On a mower that works across 55 degree banks, the lower track pushes sideways on the frame legs. This piece stiffens the foot of a front leg. Widths are from the machine's middle plane, heights from the floor.

- Leg: 40 mm square tube, 3 mm wall, centred at 506 mm at its foot, 192 mm high. It leans 25 degrees inward, and its rear face is flat.
- Track beam under it: 4 mm sheet, top at 192 mm, inboard wall face at 492 mm, reaching down past 125 mm. The bend between them has an outside radius of 8 mm.
- Square guide tube on the beam: inboard face at 530 mm, flat up to 246 mm.
- Side load 1.7 kN at the ground, shared with the leg's own weld.
- 600 a year, for outdoor use.

The side load has a lever of 192 mm to the leg's foot, so the joint sees 1.7 × 192 = 326 N m. The leg itself carries that at about 69 MPa. The weak place is below it: the foot overhangs the beam's wall by 8 mm and stands on 4 mm sheet, which would flex.

A flat 8 mm S235 plate, laser-cut and welded to the leg's rear face, gives the moment other ways out. One edge follows the beam's wall from 125 mm up to its bend, which begins at 184 mm. The next sits on the beam's top, and a third follows the guide tube up to 246 mm, where its flat face ends. The plate then narrows to 24 mm on the leg at 300 mm.

The plate's tongue down the beam's wall is about 22 mm wide at its top, where the bend begins, so the first frame's welds there should be load-tested. The plate's inner corner there has a radius of 8 mm, to fit the bend. A square corner would leave a gap of up to 3.3 mm at the beam's bend and a sharp notch in the plate.

The model, in build123d:

```python
"""Front gusset. Lies on the back of the front upright, and ties it to the beam's wall and the tensioner's guide."""

from math import acos, radians, sin, tan
from build123d import *

TRACK_Y = 560
FORK_GAP = 128
BEAM_T = 4
BEAM_TOP = 192
BEAM_W = FORK_GAP + 2 * BEAM_T
BEND_R = 2 * BEAM_T  # outside of the beam's bend
GUIDE = 60
GUIDE_Z = BEAM_TOP + GUIDE / 2
UPRIGHT_LEAN = 25
UPRIGHT_FOOT = 506
GUSSET_T = 8


def outline(corners):
    """A face through corners (x, y), or (x, y, radius) where the corner is rounded."""
    points, runs = [Vector(c[0], c[1]) for c in corners], []
    for k, p in enumerate(points):
        radius = corners[k][2] if len(corners[k]) > 2 else 0
        a, b = (points[k - 1] - p).normalized(), (points[(k + 1) % len(points)] - p).normalized()
        half = acos(max(-1, min(1, a.dot(b)))) / 2
        runs.append((p + a * (radius / tan(half)), p + (a + b).normalized() * (radius / sin(half) - radius), p + b * (radius / tan(half))) if radius else (p,))
    edges = []
    for run, following in zip(runs, runs[1:] + runs[:1]):
        edges += [Edge.make_three_point_arc(*run)] if len(run) > 1 else []
        edges += [Edge.make_line(run[-1], following[0])] if (run[-1] - following[0]).length > 1e-6 else []
    return Face(Wire(edges))


wall, guide, top = TRACK_Y - BEAM_W / 2, TRACK_Y - GUIDE / 2, 300
middle = UPRIGHT_FOOT - (top - BEAM_TOP) * tan(radians(UPRIGHT_LEAN))
with BuildPart() as gusset:
    with BuildSketch(Plane.YZ):
        add(outline([(wall - 8, 125, 4), (wall, 125), (wall, BEAM_TOP, BEND_R), (guide, BEAM_TOP), (guide, GUIDE_Z + 24), (middle + 10, top, 8), (middle - 14, top, 5)]))
    extrude(amount=GUSSET_T / 2, both=True)

result = gusset.part
```
